Water enters a turning joint through a hollow shaft. This housing holds the joint's bearings and seals, and joins a plate to a casting. Distances run from the plate's face.

- Plate at 0, with a 50 mm hole; casting face at 40 mm, with a bore 44 mm wide and 5 mm deep.
- A 39 × 2.5 mm O-ring lies in that bore and needs a 2 mm gap.
- Four M5 screws pass through at (±20.5, ±26.5).
- Two bearings, 35 × 55 × 10 mm, with a spacer fill 0 to 26 mm. Their outer rings slide in.
- The circlip behind them needs 45 mm diameter up to 27.5 mm.
- The shaft's seal land is 34 mm across, from 29 to 41 mm, for two 34 × 2.5 mm O-rings.
- Leakage must escape before it reaches the bearings.
- 1.6 MPa test pressure; 76 N m rocking moment.
- 1,600 a year.

Everything that matters here is concentric, so I turn it from 6061-T6, with the bearing seat, seal bore and pilot all on one axis.

The 55 mm seat is 26 mm deep and ends at a shoulder. Behind it lies a chamber 50 mm wide and 3.5 mm long, which clears the circlip and drains through two 2.5 mm holes. Water that passes the seals leaves there.

The O-ring grooves are 38.1 mm across. That leaves (38.1 − 34) / 2 = 2.05 mm for a 2.5 mm cord, a squeeze of 18 %. The seal bore is 34.3 mm, so the shaft has 0.15 mm all round when the load rocks it.

A pilot 3 mm long centres the casting and leaves the 2 mm gap for the face seal. The outside is 76 mm, which keeps 1.75 mm of metal beyond the screw holes.

CAD program (CadQuery, mm):

```python
"""Sleeve."""

import cadquery as cq

CLEAR = {2: 2.4, 3: 3.4, 4: 4.5, 5: 5.5}  # clearance holes


def corners(x, y):
    return [(x, y), (-x, y), (-x, -y), (x, -y)]


SWIVEL_BEARING = (35, 55, 10)
SPACER_L, SLEEVE_D, SLEEVE_L, PILOT_D, PILOT_L = 6, 76, 40, 44, 3
STACK = 2 * SWIVEL_BEARING[2] + SPACER_L
SEAL_D, SEAL_GROOVE_W, SEAL_GROOVES = 34, 3.15, (32.5, 37.5)
SEAL_BORE = SEAL_D + 0.3  # the water's thrust cocks the seal land by 0.1 at most
WEEP_D, WEEP_Z = 2.5, STACK + 2.15  # whatever passes the O-rings leaves here, ahead of the bearings
SWIVEL_SCREWS, CAP_HOLE = corners(20.5, 26.5), 50
SLEEVE = ([(SLEEVE_D - 1, 0), (SLEEVE_D, 0.5), (SLEEVE_D, SLEEVE_L - 0.5), (SLEEVE_D - 1, SLEEVE_L), (PILOT_D - 0.06, SLEEVE_L),
           (PILOT_D - 0.06, SLEEVE_L + PILOT_L - 0.4), (PILOT_D - 0.86, SLEEVE_L + PILOT_L)],
          [(SWIVEL_BEARING[1] + 1, 0), (SWIVEL_BEARING[1], 0.5), (SWIVEL_BEARING[1], STACK), (CAP_HOLE, STACK), (CAP_HOLE, STACK + 3.5),
           (SEAL_BORE + 0.9, STACK + 3.5), (SEAL_BORE, STACK + 4.7), (SEAL_BORE, SLEEVE_L + PILOT_L)])
SLEEVE_GROOVES = [(SEAL_D + 4.1, z, SEAL_GROOVE_W) for z in SEAL_GROOVES]


def turned(outside, inside):
    """A turned piece, from the diameters and heights of its section."""
    points = [(d / 2, z) for d, z in [*outside, *reversed(inside)]]
    return cq.Workplane("XZ").polyline(points).close().revolve(360, (0, 0, 0), (0, 1, 0))


sleeve = turned(*SLEEVE)
for root, z, width in SLEEVE_GROOVES:
    sleeve = sleeve.cut(cq.Workplane("XY", origin=(0, 0, z)).circle(root / 2).extrude(width))

screws = cq.Workplane("XY").pushPoints(SWIVEL_SCREWS).circle(CLEAR[5] / 2).extrude(SLEEVE_L + PILOT_L)
weep = cq.Workplane("XZ", origin=(0, 0, WEEP_Z)).circle(WEEP_D / 2).extrude(SLEEVE_D, both=True)

result = sleeve.cut(screws).cut(weep)
```
